The base of a robot arm is open underneath for assembly. This piece closes the opening and also carries the clamp that grips the cable harness inside the base.

- Opening: 240 x 128 mm, in a recess 261 x 149 mm, 5 mm deep, with 12 mm corners. Datum is its centre.
- Threads in the recess: six M4, at 0 and ±106 mm along and ±69 mm across.
- Harness clamp: two M4 screws from outside, 40 mm toward the rear and ±39 mm across.
- The base is bolted down on a flat pedestal, so nothing may stand out of the recess.
- Load: the pull of nine cables and hoses as the arm turns.
- Indoors, on floors that get wet-mopped; 1,000 a year.

The 5 mm recess sets the thickness. An M4 button head is 2.2 mm high, so with 1.9 mm sheet the stack is 4.1 mm and stays 0.9 mm clear of the pedestal. The next gauge that the robot's other plates use, 3 mm, would stand out.

Thin sheet is stiff enough here, because six screws hold the two long edges and the cable clamp pulls on the plate only 30 mm inside those two rows. Plain S235, laser cut, needs no tooling, and zinc plating deals with damp floors.

The plate measures 260 x 148 mm with 12 mm corners, 0.5 mm clear of the recess on every side. All eight holes are 4.5 mm, which lets the plate settle on its threads. Nothing is bent or tapped; the clamp's screws pass through and take their nuts inside, so plate, clamp and harness can be put together before the plate is closed.

CAD program (FreeCAD, mm):

```python
"""Bottom plate."""

import math
import FreeCAD as App
import Part
from FreeCAD import Vector

THIN = 1.9
HATCH_X = 66
HATCH_L = 240
HATCH_W = 128
HATCH_RIM = 10
CLEAR = {3: 3.4, 4: 4.5, 5: 5.5}
CLAMP_PITCH = 78
BASE_CLAMP_X = 106


def polar(radius, degrees):
    return radius * math.cos(math.radians(degrees)), radius * math.sin(math.radians(degrees))


def circle_of(centre, pcd, count, start=0):
    return [centre + Vector(*polar(pcd / 2, start + 360 * k / count), 0) for k in range(count)]


HATCH_HOLES = [(x * (HATCH_L / 2 - 14), y * (HATCH_W + HATCH_RIM) / 2) for x in (-1, 0, 1) for y in (-1, 1)]


def clamp_screws(centre, start=0):
    return circle_of(centre, CLAMP_PITCH, 2, start)


length = HATCH_L + 2 * HATCH_RIM
width = HATCH_W + 2 * HATCH_RIM
corner = 12
gauge = THIN
holes = [Vector(*p, 0) for p in HATCH_HOLES] + clamp_screws(Vector(BASE_CLAMP_X - HATCH_X, 0, 0), 90)

plate = Part.makeBox(length, width, gauge, Vector(-length / 2, -width / 2, 0))
plate = plate.makeFillet(corner, [e for e in plate.Edges if e.BoundBox.ZLength > gauge / 2])
plate = plate.cut([Part.makeCylinder(CLEAR[4] / 2, gauge + 2, p - Vector(0, 0, 1)) for p in holes])

result = plate
Part.show(result)
```
